A delivery robot levels its body with a see-saw bar that swings on an upright post low in the chassis. This part ties the two chassis side plates together and holds that post upright.

Datum: the post's axis, on top of the belly sheet.

- Side plates: inner faces at y = ±93 mm, each 3 mm thick. Each has two 5.5 mm holes at x = ±7, z = 6.
- Post: 11.96 mm in diameter, screwed to the belly sheet from below. It may shift by no more than 0.2 mm.
- The see-saw bar turns just above, with its underside at z = 13. The 20 mm flange of its bush hangs 1 mm lower and must run on this part.
- Load: up to 800 N on the post, fore and aft, at z = 19.
- Open to spray from below.
- 30 a year.

The part is a beam loaded sideways at its middle, so I lay it flat, with its wide side along the load. A 25 x 12 mm bar of 6061 fills the height up to the bush's flange, and is wide enough to carry it.

At the post's hole, 800 N over the 186 mm span gives 37 N m. The section left there has a modulus of 1,112 mm³, so the stress is 33 MPa.

The hole is reamed to 12 mm through the full thickness, which guides the post over 12 mm of length. Each end has two M5 threads, 12 mm deep. Two screws an end also stop the bar from rolling when the post is pushed above its top face.

Everything else is stock surface: saw to 186 mm, then drill, tap and ream in one jig. At 30 a year nothing more is worth machining.

The part in FreeCAD (millimetres):

```python
"""Bridge. The origin is the bar's centre, on the post's axis and 6 above the belly sheet."""

import FreeCAD as App
import Part
from FreeCAD import Vector

PITCH = {2: 0.4, 2.5: 0.45, 3: 0.5, 4: 0.7, 5: 0.8, 6: 1, 8: 1.25}  # metric coarse
UP = Vector(0, 0, 1)


def both(v):
    return -v, v


def mouth(way, at, d, depth, sink):
    """A hole that opens toward one side, with its 90 degree countersink."""
    lip = (sink - d) / 2
    return [
        Part.makeCone(sink / 2, d / 2, lip, at, -way),
        Part.makeCylinder(d / 2, depth - lip, at - way * lip, -way),
    ]


def tapped(way, at, m, depth):
    core = (m - PITCH[m]) / 2
    deep = depth + 2 * PITCH[m]
    return mouth(way, at, m, depth, m + 0.4) + [
        Part.makeCylinder(core, deep - depth, at - way * depth, -way),
        Part.makeCone(core, 0, 0.6 * core, at - way * deep, -way),
    ]


def reamed(way, at, d, depth):
    return mouth(way, at, d, depth, d + 0.6)


BAR_W, BAR_T = 25, 12  # flat bar for the differential bar and its bridge
BAR_BUSH = (12, 14, 20, 1)  # bore, outside, flange and its thickness
CHEEK_Y = 93
BRIDGE_SCREW_X = 7

bar = Part.makeBox(BAR_W, 2 * CHEEK_Y, BAR_T, Vector(-BAR_W / 2, -CHEEK_Y, -BAR_T / 2))

bits = reamed(UP, Vector(0, 0, BAR_T / 2), BAR_BUSH[0], BAR_T)
for s in both(1):
    for x in both(BRIDGE_SCREW_X):
        bits += tapped(Vector(0, s, 0), Vector(x, s * CHEEK_Y, 0), 5, 12)

for bit in bits:
    bar = bar.cut(bit)

result = bar.removeSplitter()
Part.show(result)
```
